This housing holds the oiled crank drive of a 207 bar, three-plunger water pump and ties it to the pump head. Positions in mm from the crank axis at mid-width: x to the head, y along the shaft, z up.

- Bearings 62 × 17, inner faces at y ±51; covers on y ±74, M8 at 27 each way
- Rods sweep 42 above and below the axis
- Plunger lines y −34, 0, 34: 26 mm crossheads slide from x 41 to 101, side load 0.77 kN; oil seals 28 × 6 from x 103; 33 mm seal cases bear at x 130
- Head on x 132: M8 at y ±17, ±51, z ±18; pulls 12.7 kN per line, two at once
- Rear cover on x −45: M6 at y ±50, z 43 and −44.5
- Rails on y ±48: M8 cross-bolts at x −31 and 94, z −62
- Feet on z −70: M8 at x −20 and 105, y ±40
- Temperature probe: plugged M8 × 1 port into the oil at x 89, z −15, on the −y side
- Filler M22 × 1.5 at x 76, y −17
- Water leaking past x 130 must drain outside
- 6,000 a year

At 6,000 a year a die pays for itself, so the housing is a pressure die casting in A380, machined on its seats and painted. Roof and floor are about 5 mm thick. The oil room tapers 1° so that its core draws to the rear.

Each crosshead runs on the floor and roof of a 26 mm bore. A cast window opens the sides of that bore, which clears the rod and lets oil through. The floor strip is still 13 mm wide at its narrowest.

In front of the oil seals the bore widens to 28.8 mm, so a seal slides in freely and only grips in its 28 mm seat. A 15 × 17 mm window under each line drains leaked water.

The head's M8 threads are 17 mm deep, as aluminium needs long engagement. Cored pockets between the bores and round the bearings avoid thick metal that would turn porous. The two end pockets are 4 mm wide and lie at y ±54, which leaves 1.5 mm of metal beside the 33 mm seats of the outer seal cases and over 2.2 mm on the outside. Pockets 5 mm wide at y ±53 would leave less than 0.1 mm beside those seats, a sliver that boring would tear. Ties 4 mm thick beside each rail bolt keep the legs from bending inward when it is tightened.

The part in FreeCAD (millimetres):

```python
"""Crankcase."""

import math
import FreeCAD as App
import Part
from FreeCAD import Vector

AXIS_HEIGHT = 107
PITCH = 34
LINES = (-PITCH, 0, PITCH)  # the three plunger axes
STOCK = 0.5  # on the machined faces of die castings
DRAFT = 2
LEAD_IN = 0.6  # at 30 degrees, at the mouth of a bore that a seal is pushed into
CASE_REAR, CASE_FRONT, CASE_SIDE = -45, 132, 74
CASE_TOP, CASE_BOTTOM, CASE_TAPER = 52, -52, 1
REAR_HALF, REAR_SHOULDER, REAR_FLANGE_END = 58, 49.5, -30
FLANK = [(47, -56), (50, -38, 10), (56, -26, 6), (57, 0), (56, 25, 6), (44.5, 56)]  # y, z, radius at the rear face
SIDE_VIEW = [(-60, 60), (58, 52), (111, 28.5), (113, 22), (113, -22), (112, -28), (69, -48), (0, -49), (-60, -56)]  # x, z of roof and floor
CASE_EDGE, ROOF_BEND = 2.5, 15
OPENING = [(40, -47), (52, -27.5), (52, 27), (38, 46.5)]  # y, z of the oil room
WALL, ROOM_END = 4.5, 107
FLANGE_REAR, FLANGE_HALF, FLANGE_HIGH = 110, 58.5, 25.5
GUIDE_D, GUIDE_REAR, GUIDE_END, GUIDE_OUTSIDE, GUIDE_WEB, GUIDE_WINDOW = 26, 52, 101.5, 37, 29, (30, 22.5)
GLAND_D, GLAND_FLOOR, REGISTER_D, REGISTER_FLOOR = 28, 103, 33, 130
RELIEF_D, RELIEF_END, RELIEF_LEAD = 28.8, 109.5, 0.35  # the oil seal passes the weep window freely
WEEP_X, WEEP_WINDOW = 120, (15, 17)  # a cast window under each plunger
END_POCKET, END_POCKET_Y, END_POCKET_DEEP, SEAL_SLOT = (19, 4), 54, 20, 17  # the pockets leave 1.5 beside the outer registers; the slot joins the three seal rooms
ROOF_POCKET, ROOF_POCKET_Z, ROOF_POCKET_END = (17, 4.4), 20.2, 124  # open to the oil room
BOX_CORE_AT, BOX_CORE_D, BOX_CORE_DEEP = (32.5, 16.5), 4.6, 17  # under the covers, they keep the corners of the bearing boxes sound
BOX_HALF, BOX_CORNER = 37, 8
FOOT_Z, FOOT_Y, FOOT_X, FOOT_D, LEG_OUTSIDE = -70, 40, (-20, 105), 15, 48
LEG_INSIDE, TIE_T, TIE_X = 43, 4, (-38.5, -23, 86, 102)  # a tie on each side of a rail bolt
FILLER_AT, FILLER_TOP, FILLER_D = (76, -17), 55.5, 30
FILLER_THREAD, FILLER_SEAT_D, FILLER_SEAT = 22, 22.8, 4.5  # M22 x 1.5
LEVEL_AT, LEVEL_FACE, LEVEL_TAPPED = (89, -15), 53.4, (9, 10.5)  # a plugged port into the oil, for a temperature probe
LEVEL_PAD_DEEP, LEVEL_PAD_WIDE = 7.5, 17  # behind that port, from its face: it carries the plug's thread
REAR_SCREWS = [(y, z) for y in (-50, 50) for z in (-44.5, 43)]
COVER_SCREW = 27
COVER_SCREWS = [(u, v) for u in (-COVER_SCREW, COVER_SCREW) for v in (-COVER_SCREW, COVER_SCREW)]
HEAD_SCREWS = [((k - 1.5) * PITCH, z) for z in (18, -18) for k in range(4)]
HEAD_TAPPED, COVER_TAPPED, REAR_TAPPED = (17, 21), (15, 19), (12, 14)  # thread, drilled
FOOT_TAPPED = [(13, 19), (13, 37)]  # rear, front
BEARING_OD = 62
BEARING_SEAT_D = BEARING_OD + 0.02
RAIL_H = 54.5
RAIL_MIDDLE = 31.5
RAIL_HOLE_Z, RAIL_HOLE_D, RAIL_BOLTS = 45, 9, (-62.5, 62.5)
RAIL_SEAT_TOP = RAIL_H - AXIS_HEIGHT + 0.3
CROSS_BOLTS = [(RAIL_MIDDLE + x, RAIL_HOLE_Z - AXIS_HEIGHT) for x in RAIL_BOLTS]


def slope(degrees):
    return math.tan(math.radians(degrees))


def closed(*spans):
    """A closed wire through the spans, each a single point or the three points of an arc, with lines between them."""
    edges = []
    for span, following in zip(spans, spans[1:] + spans[:1]):
        if len(span) == 3:
            edges.append(Part.Arc(*span).toShape())
        if not span[-1].isEqual(following[0], 1e-6):
            edges.append(Part.LineSegment(span[-1], following[0]).toShape())
    return Part.Wire(edges)


def rounded(before, corner, after, r):
    """The three points of the arc that rounds a corner between two lines."""
    a, b = (before - corner).normalize(), (after - corner).normalize()
    half = a.getAngle(b) / 2
    middle = corner + (a + b).normalize() * (r / math.sin(half) - r)
    return corner + a * (r / math.tan(half)), middle, corner + b * (r / math.tan(half))


def outline(corners):
    """A closed outline; a third number rounds that corner."""
    points = [Vector(c[0], c[1], 0) for c in corners]
    spans = []
    for i, c in enumerate(corners):
        if len(c) == 3:
            spans.append(rounded(points[i - 1], points[i], points[(i + 1) % len(points)], c[2]))
        else:
            spans.append((points[i],))
    return closed(*spans)


def both_sides(corners):
    return [*corners, *[(-u, *rest) for u, *rest in reversed(corners)]]


def rectangle(u, v):
    return outline(both_sides([(u / 2, -v / 2), (u / 2, v / 2)]))


def slot(length, width, along=Vector(1, 0, 0)):
    """A slot with round ends, by its overall length."""
    across = Vector(-along.y, along.x, 0)
    r = width / 2
    a = length / 2 - r
    return closed(*[
        (along * (s * a) - across * (s * r), along * (s * (a + r)), along * (s * a) + across * (s * r))
        for s in (1, -1)
    ])


def turned(*corners):
    """A round solid about z from the (radius, z) corners of its section."""
    points = [Vector(r, 0, z) for r, z in corners]
    return Part.Face(Part.makePolygon(points + points[:1])).revolve(Vector(0, 0, 0), Vector(0, 0, 1), 360)


def bored(*steps):
    """A stepped hole down from z = 0: (diameter, depth) from the widest on; it ends in a drill's point."""
    corners, top = [(0, 0)], 0
    for d, depth in steps:
        corners += [(d / 2, -top), (d / 2, -depth)]
        top = depth
    return turned(*corners, (0, -top - d / 2 * slope(20)))


def tapped(d, pitch, depths):
    return bored((d, depths[0]), (round(d - pitch + 0.01, 1), depths[1]))


def lead_in(d, wide=LEAD_IN):
    return turned((0, 0), (d / 2 + wide, 0), (d / 2 - 0.1, -(wide + 0.1) / slope(30)), (0, -(wide + 0.1) / slope(30)))


def facing(origin, normal):
    z_dir = Vector(*normal)
    x_dir = Vector(0, 1, 0) if normal[0] else Vector(1, 0, 0)
    return App.Placement(Vector(*origin), App.Rotation(x_dir, z_dir.cross(x_dir), z_dir, "ZXY"))


def placed(tool, *places):
    """A copy of the tool at each of the places."""
    copies = []
    for place in places:
        copy = tool.copy()
        copy.Placement = place.multiply(tool.Placement)
        copies.append(copy)
    return Part.Compound(copies)


def drawn(near, length, taper):
    """A prism from z = 0, up or down by the length, that narrows on its way."""
    far = near.makeOffset2D(-abs(length) * slope(taper), join=2).Wires[0]
    return Part.makeLoft([near, far.translated(Vector(0, 0, length))], True)


def through(wire, half_width):
    """A prism across the case, to both sides of its middle, from an outline in x and z."""
    prism = Part.Face(wire).extrude(Vector(0, 0, 2 * half_width))
    return placed(prism, facing((0, half_width, 0), (0, -1, 0)))


REAR_STOCK = facing((CASE_REAR - STOCK, 0, 0), (1, 0, 0))


def rear_outline():
    """The rear flange and its cover: drafted sides, round corners and a crowned top."""
    side, r = REAR_HALF - 1.5, 7
    waist, shoulder = Vector(REAR_HALF, 0, 0), Vector(side, REAR_SHOULDER, 0)
    rise = CASE_TOP - REAR_SHOULDER
    crown_r = (side**2 + rise**2) / (2 * rise)
    crown_centre = Vector(0, CASE_TOP - crown_r, 0)
    # the upper corner touches the straight side and the crown
    up = (shoulder - waist).normalize()
    start = waist + Vector(-up.y, up.x, 0) * r - crown_centre
    along = -start.dot(up) + math.sqrt(start.dot(up) ** 2 - start.dot(start) + (crown_r - r) ** 2)
    centre = crown_centre + start + up * along
    on_side = waist + up * along
    on_crown = crown_centre + (centre - crown_centre).normalize() * crown_r
    middle = centre + (on_side + on_crown - centre * 2).normalize() * r
    right = [
        rounded(Vector(-side, CASE_BOTTOM, 0), Vector(side, CASE_BOTTOM, 0), waist, r),
        (waist,),
        (on_side, middle, on_crown),
    ]
    left = [tuple(Vector(-p.x, p.y, 0) for p in reversed(span)) for span in reversed(right)]
    return closed(*right, (on_crown, Vector(0, CASE_TOP, 0), left[0][0]), *left)


def drafted(wire, half_height):
    """A block that narrows up and down from the parting plane."""
    return drawn(wire, half_height, DRAFT).fuse(drawn(wire, -half_height, DRAFT))


def web_section(x):
    """The web and the three guides in it, at x; the corners between them round off as the section narrows."""
    inset = (ROOM_END + 1 - x) * slope(1)
    flat, r = GUIDE_WEB / 2, GUIDE_OUTSIDE / 2
    reach = math.sqrt(r**2 - flat**2)
    up = Vector(0, 0, 1)

    def corner_arc(y, side):
        corner = Vector(x, y + side * reach, flat)
        outward = Vector(0, side * reach, flat).normalize()
        return corner - up * inset, corner - (up + outward).normalize() * inset, corner - outward * inset

    top = [(Vector(x, -REAR_HALF, flat - inset),)]
    for y in LINES:
        left, right = corner_arc(y, -1), corner_arc(y, 1)[::-1]
        top += [left, (left[-1], Vector(x, y, r - inset), right[0]), right]
    top.append((Vector(x, REAR_HALF, flat - inset),))
    bottom = [tuple(Vector(x, -p.y, -p.z) for p in span) for span in top]
    return closed(*top, *bottom)


def oil_room():
    """The room for crank and oil. Each crosshead runs in the roof and floor of a window, whose corners clear the rod's fork and let oil and air pass."""
    room = placed(drawn(outline(both_sides([(y, z, 6) for y, z in OPENING])), ROOM_END - CASE_REAR + STOCK, CASE_TAPER), REAR_STOCK)
    room = room.common(through(outline(SIDE_VIEW).makeOffset2D(-WALL, join=2).Wires[0], CASE_SIDE))
    room = room.cut(Part.makeLoft([web_section(ROOM_END + 0.5), web_section(GUIDE_REAR)], True))
    # the pad behind the side port runs on to the end wall, so that the core draws
    pad = outline(both_sides([(LEVEL_PAD_DEEP, -LEVEL_PAD_WIDE / 2, 3), (LEVEL_PAD_DEEP, LEVEL_PAD_WIDE / 2, 3)]))
    room = room.cut(placed(
        drawn(pad, ROOM_END + 1 - LEVEL_AT[0] + LEVEL_PAD_WIDE / 2, DRAFT),
        facing((ROOM_END + 1, -LEVEL_FACE, LEVEL_AT[1]), (-1, 0, 0)),
    ))
    windows = placed(
        drawn(rectangle(*GUIDE_WINDOW), GUIDE_END - GUIDE_REAR + 1, 1.4),
        *[facing((GUIDE_REAR - 1, y, 0), (1, 0, 0)) for y in LINES],
    )
    pockets = placed(
        drawn(slot(*ROOF_POCKET), GUIDE_REAR - 1 - ROOF_POCKET_END, -CASE_TAPER),
        *[facing((ROOF_POCKET_END, y, ROOF_POCKET_Z), (1, 0, 0)) for y in LINES],
    )
    return room.fuse(windows).fuse(pockets)


def case_shell():
    """Roof, floor and flanks from the rear flange forward, with the filler boss."""
    length = FLANGE_REAR - CASE_REAR + 5
    flanks = placed(drawn(outline(both_sides(FLANK)), length, CASE_TAPER), REAR_STOCK).fuse(
        drafted(outline([(-60, -70), (REAR_FLANGE_END, -70), (REAR_FLANGE_END + 10, -35), (REAR_FLANGE_END + 10, 35), (REAR_FLANGE_END, 70), (-60, 70)]), 60)
    )
    shell = (
        placed(drawn(rear_outline(), length, CASE_TAPER), REAR_STOCK)
        .common(flanks)
        .common(through(outline(SIDE_VIEW), CASE_SIDE))
    )
    bend = [e for e in shell.Edges if e.CenterOfMass.z > 40 and e.CenterOfMass.x > 50]
    shell = shell.makeFillet(ROOF_BEND, bend)
    roof_edges = [
        e for e in shell.Edges
        if e.CenterOfMass.z > 30 and e.CenterOfMass.x > 0 and abs(e.CenterOfMass.y) > 40
    ]
    shell = shell.makeFillet(CASE_EDGE, roof_edges)
    x, y = FILLER_AT
    shell = shell.fuse(Part.makeCone(FILLER_D / 2 + 0.8, FILLER_D / 2, 24, Vector(x, y, FILLER_TOP + STOCK - 24)))

    def at_boss_foot(edge):
        c = edge.CenterOfMass
        return (
            30 < c.z < FILLER_TOP
            and math.hypot(c.x - x, c.y - y) < FILLER_D / 2 + 0.8
            and not isinstance(edge.Curve, Part.Line)
        )

    return shell.makeFillet(CASE_EDGE, [e for e in shell.Edges if at_boss_foot(e)])


def case_legs():
    """Two skirts with a leg at each end, the four feet, and the ties that take the squeeze of the rail bolts."""
    (rear, front), low = FOOT_X, FOOT_Z - STOCK
    legs = through(
        outline([(-43.5, -30), (-42, low), (rear + 9, low), (6, -49.8), (66, -49), (front - 22, low), (front, low), (front + 1, -24), (60, -24)]),
        60,
    )
    skirt = outline([(LEG_INSIDE - 1.2, -20), (LEG_INSIDE, low), (LEG_OUTSIDE + STOCK, low), (LEG_OUTSIDE + 1.3, -20)])
    legs = legs.common(placed(Part.Face(skirt).extrude(Vector(0, 0, 300)), facing((-150, 0, 0), (1, 0, 0))))
    for x in FOOT_X:
        foot = Part.makeCone(FOOT_D / 2, FOOT_D / 2 + 0.6, -20 - low, Vector(x, FOOT_Y, low))
        legs = legs.fuse(foot.rotated(Vector(x, FOOT_Y, low), Vector(0, 0, 1), 120))  # its seam lies inside the skirt
    legs = legs.fuse(legs.mirror(Vector(0, 0, 0), Vector(0, 1, 0)))
    for x in TIE_X:
        section = [(x + u, z) for u, z in both_sides([(TIE_T / 2, low + 1.5), (TIE_T / 2 + 0.8, -29)])]
        legs = legs.fuse(through(outline(section), LEG_INSIDE + 1))
    return legs


def weep_windows():
    u, v = WEEP_WINDOW
    window = drawn(outline(both_sides([(u / 2, -v / 2, 4), (u / 2, v / 2, 4)])), FLANGE_HIGH - 7, 3)
    return placed(window, *[facing((WEEP_X, y, -FLANGE_HIGH - 1), (0, 0, 1)) for y in LINES])


def front_pockets():
    high, wide = END_POCKET
    pockets = placed(
        drawn(slot(high, wide, Vector(0, 1, 0)), -END_POCKET_DEEP - 1, 1.5),
        *[facing((CASE_FRONT + 1, y, 0), (1, 0, 0)) for y in (-END_POCKET_Y, END_POCKET_Y)],
    )
    seal_slot = drawn(rectangle(2 * PITCH, SEAL_SLOT), RELIEF_END - CASE_FRONT - 1, 1)
    return placed(seal_slot, facing((CASE_FRONT + 1, 0, 0), (1, 0, 0))).fuse(pockets)


def box_cores(side):
    u, v = BOX_CORE_AT
    deep = BOX_CORE_DEEP + 1
    core = Part.makeCone(BOX_CORE_D / 2, BOX_CORE_D / 2 - deep * slope(1.5), deep)
    return placed(core, *[
        facing((i * x, side * (CASE_SIDE + 1), k * z), (0, -side, 0))
        for x, z in ((u, v), (v, u)) for i in (-1, 1) for k in (-1, 1)
    ])


def case_body():
    """The outside of the crankcase as cast."""
    flange = drafted(outline([(FLANGE_REAR - 1, -FLANGE_HALF), (140, -FLANGE_HALF), (140, FLANGE_HALF), (FLANGE_REAR - 1, FLANGE_HALF)]), FLANGE_HIGH)
    long_edges = [
        e for e in flange.Edges
        if abs(e.CenterOfMass.z) > FLANGE_HIGH - 1 and abs(e.CenterOfMass.y) > 1
    ]
    flange = flange.makeFillet(6, long_edges)
    case = case_shell().fuse(flange).fuse(case_legs())
    # bearing boxes, their blends into the flanks, and the side ribs
    edge = BOX_HALF - BOX_CORNER
    box = outline(both_sides([(edge, -BOX_HALF, 3), (BOX_HALF, -edge, 3), (BOX_HALF + 0.8, 0), (BOX_HALF, edge, 3), (edge, BOX_HALF, 3)]))
    case = case.fuse(through(box, CASE_SIDE + STOCK))
    start, end, r = Vector(BOX_HALF - 0.5, 64, 0), Vector(47, 54.5, 0), 10.5
    chord = end - start
    sagitta = r - math.sqrt(r**2 - (chord.Length / 2) ** 2)
    middle = (start + end) * 0.5 + Vector(chord.y, -chord.x, 0).normalize() * sagitta
    blend = closed(
        tuple(Vector(p.x, -p.y, 0) for p in (start, middle, end)),
        (end, middle, start),
        (Vector(30, 64, 0),),
        (Vector(30, -64, 0),),
    )
    case = case.fuse(drafted(blend, 25))
    ribs = Part.makeLoft(
        [
            closed(*[(Vector(x, u, v),) for u, v in both_sides([(y - 3, -3.5), (y, -1), (y, 1), (y - 3, 3.5)])])
            for x, y in ((BOX_HALF + 5, 55.8), (FLANGE_REAR + 1, FLANGE_HALF - 1))
        ],
        True,
        True,
    )
    return case.fuse(ribs)


def make_crankcase():
    case = case_body()
    for core in (oil_room(), weep_windows(), front_pockets(), box_cores(-1), box_cores(1)):
        case = case.cut(core)
    case = case.common(  # faced all round
        Part.makeBox(CASE_FRONT - CASE_REAR, 2 * CASE_SIDE, FILLER_TOP - FOOT_Z, Vector(CASE_REAR, -CASE_SIDE, FOOT_Z))
    )
    for s in (-1, 1):  # seats of the rails
        case = case.cut(Part.makeBox(300, 10, 30, Vector(-150, s * (LEG_OUTSIDE + 5) - 5, RAIL_SEAT_TOP - 30)))
    case = case.cut(Part.makeCylinder(BEARING_SEAT_D / 2, 2 * CASE_SIDE, Vector(0, -CASE_SIDE, 0), Vector(0, 1, 0)))
    for x, z in CROSS_BOLTS:
        case = case.cut(Part.makeCylinder(RAIL_HOLE_D / 2, 2 * CASE_SIDE, Vector(x, -CASE_SIDE, z), Vector(0, 1, 0)))
    case = case.cut(placed(lead_in(BEARING_SEAT_D), *[facing((0, s * CASE_SIDE, 0), (0, s, 0)) for s in (-1, 1)]))
    case = case.cut(placed(
        tapped(8, 1.25, COVER_TAPPED),
        *[facing((u, s * CASE_SIDE, v), (0, s, 0)) for s in (-1, 1) for u, v in COVER_SCREWS],
    ))
    plunger_bore = bored(
        (REGISTER_D, CASE_FRONT - REGISTER_FLOOR),
        (RELIEF_D, CASE_FRONT - RELIEF_END),
        (GLAND_D, CASE_FRONT - GLAND_FLOOR),
        (GUIDE_D, CASE_FRONT - GUIDE_REAR + 1),
    )
    case = case.cut(placed(plunger_bore, *[facing((CASE_FRONT, y, 0), (1, 0, 0)) for y in LINES]))
    case = case.cut(placed(lead_in(GLAND_D, RELIEF_LEAD), *[facing((RELIEF_END, y, 0), (1, 0, 0)) for y in LINES]))
    case = case.cut(placed(tapped(8, 1.25, HEAD_TAPPED), *[facing((CASE_FRONT, y, z), (1, 0, 0)) for y, z in HEAD_SCREWS]))
    case = case.cut(placed(tapped(6, 1, REAR_TAPPED), *[facing((CASE_REAR, y, z), (-1, 0, 0)) for y, z in REAR_SCREWS]))
    for x, depths in zip(FOOT_X, FOOT_TAPPED):
        case = case.cut(placed(tapped(8, 1.25, depths), *[facing((x, y, FOOT_Z), (0, 0, -1)) for y in (-FOOT_Y, FOOT_Y)]))
    filler = facing((*FILLER_AT, FILLER_TOP), (0, 0, 1))
    case = case.cut(placed(bored((FILLER_SEAT_D, FILLER_SEAT), (FILLER_THREAD, 25)), filler))
    case = case.cut(placed(lead_in(FILLER_SEAT_D), filler))
    case = case.cut(placed(
        bored((13, 3), (8, 3 + LEVEL_TAPPED[0]), (7, 3 + LEVEL_TAPPED[1])),
        facing((LEVEL_AT[0], -LEVEL_FACE - 3, LEVEL_AT[1]), (0, -1, 0)),
    ))
    return case.removeSplitter()


result = make_crankcase()
Part.show(result)
```
